Leaves and sand collect in this part of a pool robot, up to 1 kg wet and at least 4.5 litres, until the owner lifts it out by hand. It is the frame of the filter: polyester cloth bonded inside it does the filtering.

From the robot's middle and the tracks' underside (y rearward, z up), it rests at z 109 over a duct mouth 150 x 24 mm, from y 2 to 26, where a rubber valve snaps in. It comes up through an opening 257 mm wide, from y -143 to 52. A top screen closes it on a plane that falls 14 degrees to the front, from z 277 at the rear to z 232, and turns on 3 mm pins at y 46.5, z 283. A tab 20 mm wide in the middle of its front reaches down outside the basket, and hooks in at z 212. Two side handles, 3.8 mm thick with 9 mm wide legs, slide up 35 mm before they lift it. 20,000 a year, in pool water.

The volume and the opening settle the box: 242 x 180 mm at the top, with the rim cut to the screen's slope. That holds about 5.5 litres.

It is moulded in ABS, into which the cloth can be melted. Walls are 2 mm and lean by 1 degree, because the core must come out of a box up to 168 mm deep. Four slides cut windows in the sides, with mostly 5 mm bars between them, so the cloth has support and water leaves on all four sides.

A collar stands round the inlet, 14 mm above the floor; with the floor's 2 mm it gives the valve a neck of 16 mm to snap on to. On each side two guides with open slots take the handles' legs. They make the basket 255.4 mm wide, which still passes the opening. Ears at the rear rim carry the screen's pins, and three small catches at the front hold its tab.

The model, in FreeCAD:

```python
"""Basket."""

import math
import FreeCAD as App
import Part
from FreeCAD import Vector

FINE = 0.6
SLOPE = 14  # the rim falls toward the front, like the screen and the robot's lid above it
INTAKE_TOP = (75, 2, 26)
INTAKE_Z = 109
COLLAR_H = 16
HINGE_Y = 57
HINGE_Z = 300
PIN_D = 3
BASKET, BASKET_R, BASKET_WALL, BASKET_W = (121, -134, 46), 42, 2, -19.7
SCREEN_Y = 46.5
SCREEN_RISE = 5.7
GRIP_Y = (-68, 8)
GRIP_LEG = 9
GRIP_T = 3.8
GUIDE_H = 22


def cos(degrees):
    return math.cos(math.radians(degrees))


def tan(degrees):
    return math.tan(math.radians(degrees))


def slope_z(y, w):
    """Height at y of the plane that lies w above the lid's hinge, across the slope."""
    return HINGE_Z + w / cos(SLOPE) + (y - HINGE_Y) * tan(SLOPE)


SIDE = App.Placement(Vector(0, 0, 0), App.Rotation(Vector(1, 1, 1), 120))  # sketch in (y, z), depth along x
FRONT = App.Placement(Vector(0, 0, 0), App.Rotation(Vector(1, 0, 0), 90))  # sketch in (x, z), depth along -y
LID_PLANE = App.Placement(Vector(0, HINGE_Y, HINGE_Z), App.Rotation(Vector(1, 0, 0), SLOPE))
SCREEN_Z = slope_z(SCREEN_Y, BASKET_W + SCREEN_RISE)


def box(x0, x1, y0, y1, r=0):
    return [(x0, y0, r), (x1, y0, r), (x1, y1, r), (x0, y1, r)]


def centred(half, y0, y1, r=0, back=None):
    back = r if back is None else back
    return [(-half, y0, r), (half, y0, r), (half, y1, back), (-half, y1, back)]


def bends(corners):
    """Each corner's point, the directions into and out of it, and its radius."""
    points = [Vector(c[0], c[1], 0) for c in corners]
    for k, (p, c) in enumerate(zip(points, corners)):
        yield p, (p - points[k - 1]).normalize(), (points[(k + 1) % len(points)] - p).normalize(), c[2] if len(c) > 2 else 0


def inset(corners, by):
    way = math.copysign(1, sum(a[0] * b[1] - a[1] * b[0] for a, b in zip(corners, corners[1:] + corners[:1])))
    moved = []
    for p, a, b, r in bends(corners):
        q = p + Vector(-a.y - b.y, a.x + b.x, 0) * (way * by / (1 + a.dot(b)))
        moved.append((q.x, q.y, r and max(r - by * math.copysign(1, way * a.cross(b).z), 0.3)))
    return moved


def outline(corners, z=0):
    """The wire of the outline's lines and arcs at height z."""
    turns, lift = [], Vector(0, 0, z)
    for p, a, b, r in bends(corners):
        points = [p]
        if r:
            half = math.acos(max(-1, min(1, a.dot(b)))) / 2
            reach = r * math.tan(half)
            points = [p - a * reach, p + (b - a).normalize() * (r / math.cos(half) - r), p + b * reach]
        turns.append([q + lift for q in points])
    edges = []
    for here, there in zip(turns, turns[1:] + turns[:1]):
        if len(here) == 3:
            edges.append(Part.Arc(*here).toShape())
        if (here[-1] - there[0]).Length > 1e-6:
            edges.append(Part.makeLine(here[-1], there[0]))
    return Part.Wire(edges)


def drafted(corners, z0, z1, draft=1):
    """An outline at z0, extruded to z1 with draft; it narrows toward z1."""
    end = inset(corners, abs(z1 - z0) * tan(draft))
    return Part.makeLoft([outline(corners, z0), outline(end, z1)], True, True)


def slab(corners, z0, z1, on):
    """An outline extruded straight from z0 to z1."""
    solid = Part.Face(outline(corners, z0)).extrude(Vector(0, 0, z1 - z0))
    return solid.transformed(on.toMatrix())


def under_slope(w):
    return slab(centred(300, -400, 200), w - 400, w, LID_PLANE)


BASKET_TOP = 290  # the height at which BASKET is measured


def basket_form(wall=0):
    return drafted(inset(centred(*BASKET, BASKET_R, 4), wall), BASKET_TOP, INTAKE_Z + wall)


def side_windows():
    under = lambda y: slope_z(y, BASKET_W) - 27
    columns = [(-88, -33), (-28, 27)]
    return [box(a, b, 122, 165, 2) for a, b in columns] + [[(a, 170, 2), (b, 170, 2), (b, under(b), 2), (a, under(a), 2)] for a, b in columns]


def end_windows(columns, top):
    middle = (122 + top) / 2
    return [box(s * a, s * b, z0, z1, 2) for s in (-1, 1) for a, b in columns for z0, z1 in ((122, middle - 2.5), (middle + 2.5, top))]


def grip_legs():
    return [(GRIP_Y[0], GRIP_Y[0] + GRIP_LEG), (GRIP_Y[1] - GRIP_LEG, GRIP_Y[1])]


def guide_foot(y):
    return round(slope_z(y, BASKET_W)) - GUIDE_H


GRIP_X = BASKET[0] + 0.4
CATCH_W = -36  # the middle of the sloping tops of the catches that the screen's tab hooks under


def grip_slots():
    return [drafted(box(s * (GRIP_X - 0.2), s * (GRIP_X + GRIP_T + 0.2), y0 - 0.2, y1 + 0.2), guide_foot(y0), 280, -FINE) for s in (-1, 1) for y0, y1 in grip_legs()]


def inlet_outline():
    return centred(*INTAKE_TOP, 4)


half, front, back = BASKET
floor = INTAKE_Z + BASKET_WALL
basket = basket_form()
for s in (-1, 1):
    for y0, y1 in grip_legs():  # guides of the handles
        basket = basket.fuse(drafted(box(s * (half - 2.5), s * (GRIP_X + GRIP_T + 2.5), y0 - 2.8, y1 + 2.8), 275, guide_foot(y0), FINE))
basket = basket.cut(basket_form(BASKET_WALL))
basket = basket.common(under_slope(BASKET_W))
for slot in grip_slots():
    basket = basket.cut(slot)
for s in (-1, 1):
    ear = [(SCREEN_Y - 10, slope_z(SCREEN_Y - 10, BASKET_W) - 3), (back - 0.5, SCREEN_Z - 9), (SCREEN_Y + 3.8, SCREEN_Z - 2), (SCREEN_Y + 3.8, SCREEN_Z + 3.8, 3.5), (SCREEN_Y - 4, SCREEN_Z + 3.8, 3.5)]
    basket = basket.fuse(slab(ear, s * (half - 2), s * (half + 2), SIDE))
    basket = basket.cut(Part.makeCylinder(PIN_D / 2, 6, Vector(s * half - 3, SCREEN_Y, SCREEN_Z), Vector(1, 0, 0)))
    for window in side_windows():
        basket = basket.cut(slab(window, s * (half - 8), s * half, SIDE))
for window in end_windows([(17, 45), (49, 76)], 212):
    basket = basket.cut(slab(window, -front - 8, -front, FRONT))
for window in end_windows([(2.5, 51), (56, 104)], 255):
    basket = basket.cut(slab(window, -back, 8 - back, FRONT))
z = slope_z(front, CATCH_W)
for x in (-7, 0, 7):  # catches for the screen's tab
    basket = basket.fuse(slab([(front + 2, z + 1.5), (front - 1, z - 1.5), (front - 1, z - 2.5), (front + 2, z - 2.5)], x - 1.5, x + 1.5, SIDE))
basket = basket.fuse(drafted(inset(inlet_outline(), -BASKET_WALL), floor, INTAKE_Z + COLLAR_H))
basket = basket.cut(drafted(inlet_outline(), INTAKE_Z, INTAKE_Z + COLLAR_H))

result = basket.removeSplitter()
Part.show(result)
```
